The scale of our balance is lit by a 3 W lamp in a tube, and this part holds the tube. Its heat must not reach the plate that carries the beam, so the part stands on the deck below.

Work from the beam's middle plane and the top of the deck's pads. The light's axis is horizontal, square to that plane, and 119 mm above the pads. Two M4 threads in the pads lie 23 mm from the plane, 10 mm to either side of the axis.

The tube's shoulder has to sit 38 mm from the plane, with the 20 mm tube pointing away from the beam. Its M12 nose is 9 mm long and takes a nut 6 mm thick. Near the light's axis, other optics and the plate that carries the beam reach out to 21 mm from the plane, and the beam's arrestment to 27 mm; all of these are at least 69 mm above the pads. Lamp and tube weigh less than 100 g. 2,000 a year.

An L of folded sheet does this: a foot on the pads and an upright that the tube clamps to. I use 3 mm aluminium 5052. The nose is 9 mm long and the nut takes 6 mm, so 3 mm of plate uses the thread fully. Aluminium also leads the lamp's heat down into the deck.

The upright's outer face lies at 38 mm, where the tube's shoulder seats. The foot turns towards the beam, since the threads are there, and ends 16 mm from the middle plane. Both are 32 mm wide, enough for the screws 20 mm apart.

The 12.2 mm hole for the nose is 119 mm up, and the plate ends 14 mm above it. The foot's holes are 4.5 mm, which lets the adjuster shift the lamp by 0.25 mm each way. Everything is laser cut before the single fold.

The part in CadQuery (millimetres):

```python
"""Lamp bracket. Stands on the deck, so that the lamp's heat stays out of the carrier."""

import cadquery as cq

DECK_Z = 276
PAD_H = 7
PAD_Z = DECK_Z + PAD_H
PLATE_T = 3
PAN_X = 94
ARM = 60
KNIFE_Z = 402
KNIFE_X = PAN_X + ARM
SCALE_ARM = 126
OPTIC_X = KNIFE_X + SCALE_ARM
LAMP_Y = 38
LAMP_SCREWS = [(OPTIC_X + x, 23) for x in (-10, 10)]

axis = KNIFE_Z - PAD_Z

# The section of a bent sheet; the inside radius is one thickness.
bracket = (
    cq.Workplane("YZ")
    .polyline([
        (LAMP_Y - 22, 0),
        (LAMP_Y, 0),
        (LAMP_Y, axis + 14),
        (LAMP_Y - PLATE_T, axis + 14),
        (LAMP_Y - PLATE_T, PLATE_T),
        (LAMP_Y - 22, PLATE_T),
    ])
    .close()
    .extrude(16, both=True)
    .edges("|X")
    .edges(cq.selectors.NearestToPointSelector((0, LAMP_Y - PLATE_T, PLATE_T)))
    .fillet(PLATE_T)
    .edges("|X")
    .edges(cq.selectors.NearestToPointSelector((0, LAMP_Y, 0)))
    .fillet(2 * PLATE_T)
)

bracket = (
    bracket
    .copyWorkplane(cq.Workplane("XY", origin=(0, 0, PLATE_T)))
    .pushPoints([(x - OPTIC_X, y) for x, y in LAMP_SCREWS])
    .hole(4.5)
    .copyWorkplane(cq.Workplane("ZX", origin=(0, LAMP_Y, axis)))
    .hole(12.2)
)

result = bracket
```
